Body panels of a delivery robot hang on these, and lift off by hand for service. Each one stands on the face of a 20 mm slotted aluminium upright, over a slot 6.2 mm wide with an M5 nut behind it. The panel's rib is 5 mm thick plastic, and drops over it with a slot 9.4 mm wide that is open at the bottom. The rib must move freely up and down, yet not slip off sideways. When two people lift the robot by its panels, the ribs push up against its roof, not against these, and each support takes about 25 N sideways, across its axis. Some rain gets in here. With twelve to a robot, that makes 1,200 a year.

At 1,200 a year a plain turned bush is quick to make from bar, and 303 stainless cuts well and doesn't mind the damp. An M5 screw through its 5.1 mm bore clamps it to the upright metal to metal, so the plastic rib is never squeezed.

The 9 mm barrel has 0.4 mm of play in the rib's slot. Its foot bridges the upright's slot and bears on 1.2 mm of lip at each side. At the outer end a 1 mm flange, 13 mm across, overlaps the rib's slot by 1.8 mm a side and keeps the rib on.

The length, 7.2 mm, leaves 6.2 mm under the flange for the 5 mm rib. That 1.2 mm of float takes up errors between panel and frame. On 9 x 5 mm of plastic, 25 N is only 0.6 MPa. The outer rims of both end faces are broken by 0.2 mm. The fillet under an M5 screw's head can be 5.7 mm across, so on a sharp 5.1 mm mouth the head would ride on the edge and not sit flat. The bore's mouth in the flange therefore has a chamfer of 0.4 mm at 45 degrees, which opens it to 5.9 mm.

CAD program (build123d, mm):

```python
"""Peg. z = 0 is the flange's outer face; the foot that stands on the upright is at z = 7.2."""

from build123d import *

PEG_D = 9
PEG_HEAD_D = 13
PEG_L, BUSH_BORE, BUSH_FLANGE_T, BUSH_EDGE = 7.2, 5.1, 1, 0.2
BUSH_MOUTH = 0.4  # chamfer that clears the fillet under the screw's head


def half_section(points):
    """The outline (radius, z) of a round piece."""
    with BuildSketch(Plane.XZ) as section:
        Polygon(*points, align=None)
    return section.sketch


def bush_profile(d, flange, length):
    """From the flange's face to the far end."""
    return [(flange / 2 - BUSH_EDGE, 0), (flange / 2, BUSH_EDGE), (flange / 2, BUSH_FLANGE_T), (d / 2, BUSH_FLANGE_T), (d / 2, length - BUSH_EDGE), (d / 2 - BUSH_EDGE, length)]


d = PEG_D
flange = PEG_HEAD_D
length = PEG_L

with BuildPart() as bush:
    revolve(half_section([(BUSH_BORE / 2 + BUSH_MOUTH, 0), *bush_profile(d, flange, length), (BUSH_BORE / 2, length), (BUSH_BORE / 2, BUSH_MOUTH)]), Axis.Z)

result = bush.part
```
